One motor drives both side rails of a gantry, and this part turns the left belt and passes the torque on to the right. The belt is AT5, 16 mm wide, and must advance 70 mm a turn; it is tensioned to 200 N. Measured from the belt's middle, two 6000 ball bearings, 10 x 26 x 8 mm, have their inner faces 19 mm out on each side, in a housing that ends at 36 mm. It is fitted endways through 24 mm bores. Coupling hubs with 10 mm bores clamp on outside, from 37 to 48 mm at the motor and from 42 to 53 mm at the other end. The next shafts begin at 59 and 57 mm. Torque peaks at 1.27 N m. Plan for 25 a year, running indoors without upkeep.

Seventy millimetres a turn at 5 mm pitch means 14 teeth, and so a pulley only 21 mm across. A separate pulley would need a key or set screw in very little metal, so pulley and shaft are turned from one stainless bar and the teeth hobbed.

The toothed part is 17 mm wide for the 16 mm belt. Beside it, 14 mm collars run out to shoulders at 19 mm, where the bearings stop. The seats are ground to 10.01 mm for a press fit. Snap-on washers guide the belt in grooves next to the teeth; fixed flanges would make the hobbing harder.

Both ends reach 56 mm, through the full length of either hub and short of the next shaft. At 10 mm diameter the peak torque gives 16 × 1270 / (π × 10³) = 6.5 MPa, so the size follows from bearings and couplings, not strength.

CAD program (FreeCAD, mm):

```python
"""Left drive pulley."""

import math
import FreeCAD as App
import Part
from FreeCAD import Vector

HOUSING = {"X": 36, "Y": 43}  # half the end housing
PULLEY_TEETH = 14
PULLEY_R = 10.53
PULLEY_W = 17
SHAFT_D, SHAFT_OUT, COLLAR_D, SEAT_D = 10, 20, 14, 10.01
BEARING_W = 8
BEARING_CAP_T = 9
WASHER_GROOVE_D = 13.3
WASHER_GROOVE_W = 2.15


def polar(r, angle):
    return r * math.cos(math.radians(angle)), r * math.sin(math.radians(angle))


def outline(points):
    return Part.Face(Part.makePolygon([*points, points[0]]))


def turned(profile):
    face = outline([Vector(r, 0, z) for r, z in profile])
    return face.revolve(Vector(0, 0, 0), Vector(0, 0, 1), 360)


def shaft_end(axis, driven):
    """Radius and place along one half of a pulley shaft, from the pulley outward."""
    shoulder = HOUSING[axis] - BEARING_CAP_T - BEARING_W
    seat_end, r = shoulder + BEARING_W, SHAFT_D / 2
    end = HOUSING[axis] + SHAFT_OUT if driven else seat_end + 1
    tail = [(SEAT_D / 2, seat_end), (r, seat_end + 0.5), (r, end - 0.5)] if driven else [(SEAT_D / 2, end - 0.5)]
    return [*washer_groove(), (COLLAR_D / 2, shoulder - 0.5), (COLLAR_D / 2 - 0.5, shoulder), (SEAT_D / 2, shoulder), *tail, (r - 0.5, end)]


def washer_groove():
    near, far = PULLEY_W / 2, PULLEY_W / 2 + WASHER_GROOVE_W
    return [(WASHER_GROOVE_D / 2, near), (WASHER_GROOVE_D / 2, far), (COLLAR_D / 2, far)]


axis = "X"
low_end = True
high_end = True

gap = [(9.3, 6.8), (9.5, 8.3), (9.9, 9.2), (10.9, 11.6)]  # half an AT5 groove, by radius and angle, with 0.1 of play at each flank
low, high = [(r, -z) for r, z in reversed(shaft_end(axis, low_end))], shaft_end(axis, high_end)
shaft = turned([(0, low[0][1]), *low, (PULLEY_R, -PULLEY_W / 2), (PULLEY_R, PULLEY_W / 2), *high, (0, high[-1][1])])

points = [polar(r, -a) for r, a in reversed(gap)] + [polar(r, a) for r, a in gap]
groove = outline([Vector(x, y, -PULLEY_W / 2) for x, y in points]).extrude(Vector(0, 0, PULLEY_W))
grooves = [groove.rotated(Vector(0, 0, 0), Vector(0, 0, 1), i * 360 / PULLEY_TEETH) for i in range(PULLEY_TEETH)]
shaft = shaft.cut(grooves)

result = shaft.removeSplitter()
Part.show(result)
```
